Grip is what pushes the other robot out, and it comes from this part. Two are fitted to each robot, so we need 400 a year.

It sits on an aluminium seat of 17 mm diameter and 9.1 mm width, between an inner rim of 17.8 mm and an outer shoulder of 17.4 mm. Just beyond that shoulder a hex key has to pass, so nothing may bulge over it. The finished wheel must measure 21 mm across and run true on its hub; it can be worked on a mandrel after fitting. The wheel slides on and off through a fixed steel arch of 11.2 mm radius.

Each tyre carries about 0.3 N of weight, or 1 N with an opponent on top, and slips at up to 14 N mm of torque on a painted, dusty indoor ring. It must not creep round the hub. No glue, please.

The tyre should be soft and grippy, and hold by its own tension. I mould it in silicone, in a small two-part mould that parts at the shoulder, so the tread has no flash.

The ring is moulded with a 16 mm bore, 21 mm outside diameter and 9.1 mm width. On the 17 mm seat it stretches by 1/16, about 6%, and that tension grips the hub without glue.

Stretching also swells the outside. If the width stays the same, the diameter becomes √(21² - 16² + 17²) = 21.8 mm. That leaves up to 0.4 mm a side to sand off on the mandrel, which brings the wheel back to 21 mm and takes out the mould's and the hub's runout together. The finished tread then clears the arch by 0.7 mm.

The outer edges are moulded with a 0.5 mm radius. The tread is plain.

CAD program (CadQuery, mm):

```python
"""Tyre."""

import cadquery as cq

TYRE_D, TYRE_W, TYRE_R = 21, 9.1, 0.5
TYRE_BORE = 16  # as moulded; stretched 6 % on the hub's seat and trued to TYRE_D on a mandrel

result = (
    cq.Workplane("XY")
    .circle(TYRE_D / 2)
    .extrude(TYRE_W)
    .edges("%CIRCLE")
    .fillet(TYRE_R)
    .cut(cq.Workplane("XY").circle(TYRE_BORE / 2).extrude(TYRE_W))
)
```
